At the coldest point of a cryopump, a stack of thin panels freezes gas at 10 to 17 K. This part closes the end of the refrigerator's small cylinder and draws the panels' heat into it.

- Cylinder: 25.4 mm outside, 24 mm bore, open at its lower end. Helium at up to 2 MPa; factor of 2 on yield.
- Gas ports of the displacer inside: centres travel from 9 to 34 mm above that end.
- Panel stack: seats from below over indium foil, 32 to 50 mm across, with four M3 screws on a 41 mm circle, at 45 degrees. They reach 7.9 mm up.
- Temperature diode: 8 mm across, on the upper side, 20.5 mm from the axis at 180 degrees, with one M3 screw.
- Room: a shield with a 56 mm hole is passed over this part.
- High vacuum outside.
- One per pump, 600 a year.

Copper closes the cylinder itself, so the panels' heat reaches the helium without crossing a steel end. The piece is turned from OFHC bar, as a disc with a sleeve, and furnace brazed to the cylinder.

The disc is 8 mm thick. As a lid of 12.7 mm radius it sees about 1.24 x 2 x 12.7² / 8² = 6 MPa, against some 40 MPa yield for copper softened by brazing. The same 8 mm takes the M3 screws' 7.9 mm reach.

At 50 mm across, the disc matches the foil and passes the shield's hole with 3 mm all round. The diode fits between the sleeve and the rim, with 1 mm and 0.5 mm to spare.

The sleeve is 35 mm long, 1 mm past the highest port centre, so copper backs nearly all of the wall that the cold gas washes. It is 31 mm outside, with a 25.45 mm bore that leaves a thin gap for braze. Over that length the joint carries 1,013 N / 2,793 mm² = 0.4 MPa.

The model, in OpenSCAD:

```openscad
// Second station. z = 0 is the underside of the disc, where the panels seat;
// the cylinder's lower end rests on the disc at z = 8.

$fn = 96;
eps = 0.01;

M3 = [3, 0.5];
SNUG = 0.05;
CYLINDER_2_D = 25.4;
STATION_T = 8;
STATION_2_D = 50;
SLEEVE_2 = [31, 35];  // diameter, length
STATION_2_PCD = 41;
DIODE_AT = [-STATION_2_PCD / 2, 0];

function polar(radius, angle) = [radius * cos(angle), radius * sin(angle)];

ARRAY_SCREWS = [for (k = [0:3]) polar(STATION_2_PCD / 2, 45 + 90 * k)];

difference() {
    union() {
        cylinder(d = STATION_2_D, h = STATION_T);
        cylinder(d = SLEEVE_2[0], h = STATION_T + SLEEVE_2[1]);
    }

    // Blind bore, down to the top of the disc
    translate([0, 0, STATION_T])
        cylinder(d = CYLINDER_2_D + SNUG, h = SLEEVE_2[1] + eps);

    for (place = [each ARRAY_SCREWS, DIODE_AT])
        translate([place[0], place[1], -eps])
            cylinder(d = M3[0], h = STATION_T + 2 * eps);
}
```
